Behind a motor's rear bearing, an infrared lamp shines through a turning glass disc onto a receiver on a circuit board. Design what holds lamp and board in line and keeps stray light out. It may reach 100 °C; 40,000 a year.

Datum: bearing hub's rear face, heights rearward.
- Three housing bosses, level with the datum, on radius 19.7, at 20, 140 and 260 degrees: M2.5 threads, counterbores 4.5 wide, 1.2 deep.
- Screw heads on radius 16.5 reach up to 3.8.
- Disc: 32 across, from 7.5 to 8.5, track on radius 13. Its hub is 13 across, and 18 from 6.0 up.
- Board: front at 11.0, 46 across, 1.6 thick; screw holes over the bosses; two 1.65 holes on radius 20.6, at 110 and 330 degrees.
- Lamp at 190 degrees: can 4.6 across, 2.8 long, with a 5.4 rim. Its two 0.45 leads, 2.54 apart, rise at radius 18.2 into contacts on the board.

Lamp and receiver must stay in line when hot, so one piece locates both. I mould it in PPS-GF40, which keeps its size at 100 °C.

The floor starts at 4.1, which is 0.3 above the screw heads, and is 1.3 thick; its 15 mm hole passes the disc's hub. A wall 45.4 across and 1.2 thick rises to the board and shuts out light.

Three hollow posts stand over the bosses and take the board's screws. Below, each ends in a nib of 4.46 that enters its counterbore by 1 mm, with 0.04 of play. Two 1.6 mm pegs pin the board to the frame, since screw holes alone would let it shift.

The lamp's can sits in a collar on the floor; its rim stops it from below, and its top stays 0.6 under the disc. The collar's hole is 4.8, so glue holds the can still and keeps it from dropping out. Its leads rise through a guide 5.5 high, outside the disc's rim. The guide's two holes narrow to 0.8, so the leads stand where the board's contacts come down.

The model, in CadQuery:

```python
"""Encoder frame. A light shield round the disc, with the lamp's seat, a guide for its leads, and three posts and two pegs for the board.

Z runs rearward from the motor's mounting face; the brief's datum, the bearing hub's rear face, is at Z = 96 (REAR_HUB_END).
"""

import math
import cadquery as cq

M25_CLEAR = 2.8
LEAD_IN = 0.3
REAR_BEARING = (10, 26, 8)
REAR_BEARING_AT = 88.2
REAR_BEARING_END = REAR_BEARING_AT + REAR_BEARING[2]
MOULDED_PLAY = 0.2
LEAD_ANGLE = 70
BEARING_NIP = 0.2  # the bearing's outer ring stands this far proud of its hub
REAR_HUB_END = REAR_BEARING_END - BEARING_NIP
BOARD_SCREWS = (19.7, LEAD_ANGLE + 70)
NIB_D = 4.5
NIB_L = 1
NIB_PLAY = 0.04
TRACK_R = 13
LAMP_ANGLE = 190
FLOOR_AT, FLOOR_T, FLOOR_BORE, SHIELD_D, SHIELD_T, POST_D = 100.1, 1.3, 15, 45.4, 1.2, 5.6
LAMP_D = 4.6
LAMP_L = 2.8
LAMP_PITCH = 2.54
LAMP_REACH = 18.2
LAMP_GUIDE = (2.6, 5.5, 0.8)
BOARD_AT = 107
BOARD_T = 1.6
BOARD_PEG = (1.6, 3.2)
PEG_CIRCLE = 41.2
PEG_ANGLES = (110, 330)


def tan(angle):
    return math.tan(math.radians(angle))


def polar(radius, angle):
    return radius * math.cos(math.radians(angle)), radius * math.sin(math.radians(angle))


def station(z):
    return cq.Workplane("XY", origin=(0, 0, z))


def three(radius, first):
    return [polar(radius, first + 120 * k) for k in range(3)]


def row(count, pitch):
    return [(k - (count - 1) / 2) * pitch for k in range(count)]


def cones(plane, points, bottom, top, height):
    """A cone standing on the workplane at each of the points."""
    cone = cq.Solid.makeCone(bottom, top, height)
    return plane.pushPoints(points).eachpoint(lambda loc: cone.moved(loc), True)


POSTS = three(*BOARD_SCREWS)
BOARD_PEGS = [polar(PEG_CIRCLE / 2, angle) for angle in PEG_ANGLES]

outer, floor, high = SHIELD_D / 2, FLOOR_AT + FLOOR_T, BOARD_AT - FLOOR_AT
lean, post, peg = high * tan(1), POST_D / 2, BOARD_PEG[0] / 2
guide, guide_h, mouth = LAMP_GUIDE
foot = FLOOR_AT - REAR_HUB_END
nib_end = REAR_HUB_END - NIB_L

frame = (
    cq.Workplane("XZ")
    .polyline([
        (FLOOR_BORE / 2, FLOOR_AT), (outer, FLOOR_AT), (outer - lean, BOARD_AT), (outer - SHIELD_T, BOARD_AT),
        (outer - SHIELD_T - lean, floor), (FLOOR_BORE / 2, floor),
    ])
    .close()
    .revolve(360, (0, 0, 0), (0, 1, 0))
)

# posts
frame = (
    frame
    .union(cones(station(FLOOR_AT), POSTS, post, post - lean, high))
    .union(cones(station(REAR_HUB_END), POSTS, post - lean, post, foot))
    .union(station(nib_end).pushPoints(POSTS).circle((NIB_D - NIB_PLAY) / 2).extrude(foot + NIB_L))
    .cut(cones(station(FLOOR_AT), POSTS, M25_CLEAR / 2, M25_CLEAR / 2 + lean, high))
    .cut(cones(station(nib_end), POSTS, M25_CLEAR / 2 + lean / 2, M25_CLEAR / 2, foot + NIB_L))
)

# pegs
frame = (
    frame
    .union(cones(station(FLOOR_AT), BOARD_PEGS, BOARD_PEG[0] + lean, BOARD_PEG[0], high))
    .union(station(BOARD_AT).pushPoints(BOARD_PEGS).circle(peg).extrude(BOARD_T))
    .union(cones(station(BOARD_AT + BOARD_T), BOARD_PEGS, peg, peg - LEAD_IN, BOARD_PEG[1] - BOARD_T))
)

# lamp's seat and the guide for its leads
lamp_seat = cq.Workplane(cq.Plane((0, 0, FLOOR_AT), (*polar(1, LAMP_ANGLE), 0), (0, 0, 1)))
guide_outline = (
    cq.Sketch()
    .push([(LAMP_REACH, 0)])
    .rect(guide, guide + LAMP_PITCH)
    .reset()
    .vertices()
    .fillet(1)
)
leads = [(LAMP_REACH, y) for y in row(2, LAMP_PITCH)]
frame = (
    frame
    .union(lamp_seat.placeSketch(guide_outline).extrude(guide_h, taper=1))
    .union(lamp_seat.pushPoints([(TRACK_R, 0)]).circle(LAMP_D / 2 + SHIELD_T).extrude(LAMP_L))
    .cut(lamp_seat.pushPoints([(TRACK_R, 0)]).circle((LAMP_D + MOULDED_PLAY) / 2).extrude(high, both=True))
    .cut(cones(lamp_seat, leads, mouth / 2 + LEAD_IN, mouth / 2, guide_h))
)

result = frame
```
